- The backing plate of the pad on the short arm of a forklift's paper roll clamp. It spreads the grip over the roll.
- A 6 mm rubber facing covers its front and touches the paper.
- Rolls are 250 to 1300 mm in diameter; the largest are the heaviest and must not be dented.
- Datum: the upright hinge pin, at the pad's mid-height. The pin is 46 mm behind the paper's surface.
- Two hinges, centred 222.5 mm above and below the datum. Each holds the plate by two 15 mm lugs, 117 mm apart over their outer faces, with feet 52 mm wide.
- Grip: up to 35 kN, spread over the pad.
- The pad swings by itself to fit the roll.
- 300 a year.

Heavy rolls dent most easily, so the pad is curved for the largest. With 6 mm of rubber in front, the plate's face is rolled to 656 mm, which gives the paper a 650 mm radius. Smaller rolls touch on a narrower band, but they are lighter.

The plate is 790 mm high and 180 mm wide, reaching 130 mm to one side of the pin and 50 mm to the other. Its corners are rounded to 35 mm, so they do not cut into a roll.

I cut it from 15 mm S355 and roll it, which leaves 25 mm behind it to the pin for the lugs. Spread over the height, 35 kN is 44 N/mm. Between the hinges' inner lugs, 328 mm apart, that bends the plate with at most 596 N·m. Taken as flat, with a section modulus of 6750 mm³, it sees about 88 MPa. Its curve makes it a fifth stiffer, but sets its long edges further from the neutral axis: the modulus there is about 5220 mm³, and they see about 114 MPa. That is a third of the steel's yield strength of 355 MPa.

CAD program (CadQuery, mm):

```python
"""Short pad."""

import math
import cadquery as cq

PAD_H = 790
PAD_T = 15
PAD_OFFSET = 25
SHORT_PAD_W = (-50, 130)
PAD_R = 650
FACING_T = 6

PAD_BACK = PAD_R + FACING_T + PAD_T
PAD_REACH = PAD_BACK + PAD_OFFSET
PAD_CENTRE = (-PAD_REACH, 0)  # a pad is drawn about its pin, and faces -x


def on_pad(v, r=PAD_BACK):
    """A point of a pad, so far along it from its pin."""
    return PAD_CENTRE[0] + math.sqrt(r**2 - v**2), v


reach = SHORT_PAD_W
r = PAD_R + FACING_T
t = PAD_T

inner = [on_pad(v, r) for v in (reach[0], 0, reach[1])]
outer = [on_pad(v * (r + t) / r, r + t) for v in (reach[0], 0, reach[1])]

layer = (
    cq.Workplane("XY")
    .moveTo(*inner[0])
    .threePointArc(inner[1], inner[2])
    .lineTo(*outer[2])
    .threePointArc(outer[1], outer[0])
    .close()
    .extrude(PAD_H / 2, both=True)
    .edges()
    .filter(lambda e: abs(e.Length() - t) < 0.01)
    .fillet(35)
)

result = layer
```
